A rotor mount clamps round the outer end of a carbon arm tube, and the thin tube needs support from inside. The tube is 50 mm outside and 46 mm inside.

Measured inward from its cut end, the mount's outer collar and the end wall that carries it press on it from 3 to 17 mm at top and bottom, and to 15.6 mm at the sides. Four M5 screws supply the clamping force, and the rotor pair adds 248 N of lift over two such collars. Nothing limits you beyond the cut end for the first 10 mm. Inside, stay within 25 mm of the end, where other parts begin.

The cut carbon edge must be covered, because it frays and takes in water. The insert goes in once, by hand, and stays for good. It sees vibration, crop chemicals and daily washing. We use 80,000 a year.

What matters is a stiff ring directly behind the collar. The insert reaches 19 mm into the tube, and its lead-in takes the last 0.8 mm, so it backs the whole 3 to 17 mm band with 1.2 mm to spare, within the 25 mm allowed. An insert 16 mm deep would back the band only to 15.2 mm and miss up to 1.8 mm of it.

Glass-filled nylon is stiff enough in this short length and, unlike aluminium, does not corrode against carbon. It is injection moulded and bonded in. The outside is 45.9 mm at the mouth, which leaves 0.05 mm a side for adhesive, and tapers slightly inward. A short lead-in at the tip helps it start by hand.

A solid plug would be heavy and would sink as it cooled. The wall is therefore about 2.5 mm, with an inward flange 2.2 mm thick at the inner end that keeps the ring round under the clamp. A rim 2.5 mm thick and 50 mm across stops the insert at the right depth and covers the cut edge.

CAD program (FreeCAD, mm):

```python
"""Tube insert. Backs the tube's wall under the mount's outer collar; z runs outward from the tube's end."""

import math
import FreeCAD as App
import Part
from FreeCAD import Vector

TUBE_D = 50
TUBE_BORE = 46
TUBE_PAST = 45
CAGE_FOOT = (34, 46)


def rounded_path(points):
    """Lines through (radius, z) or (radius, z, corner radius), joined by arcs."""
    spots, runs = [Vector(p[0], 0, p[1]) for p in points], []
    for k, p in enumerate(points):
        if len(p) < 3:
            runs.append([spots[k]])
            continue
        a = (spots[k - 1] - spots[k]).normalize()
        b = (spots[(k + 1) % len(spots)] - spots[k]).normalize()
        half = a.getAngle(b) / 2
        middle = (a + b).normalize()
        runs.append([spots[k] + a * (p[2] / math.tan(half)),
                     spots[k] + middle * (p[2] / math.sin(half) - p[2]),
                     spots[k] + b * (p[2] / math.tan(half))])
    edges = []
    for k, run in enumerate(runs):
        if len(run) == 3:
            edges.append(Part.Arc(*run).toShape())
        following = runs[(k + 1) % len(runs)][0]
        if (following - run[-1]).Length > 1e-6:
            edges.append(Part.LineSegment(run[-1], following).toShape())
    return Part.Wire(edges)


def spun(points):
    """Revolves an outline of (radius, z)."""
    return Part.Face(rounded_path(points)).revolve(Vector(0, 0, 0), Vector(0, 0, 1), 360)


r, deep = TUBE_BORE / 2 - 0.05, TUBE_PAST - CAGE_FOOT[0] + 8
result = spun([(r - 7, -deep), (r - 0.7, -deep), (r - 0.15, 0.8 - deep), (r, 0), (TUBE_D / 2, 0), (TUBE_D / 2 - 0.1, 2.5, 1), (r - 2.4, 2.5, 0.8),
               (r - 2.7, 2.2 - deep, 1), (r - 6.9, 2.2 - deep)])

Part.show(result)
```
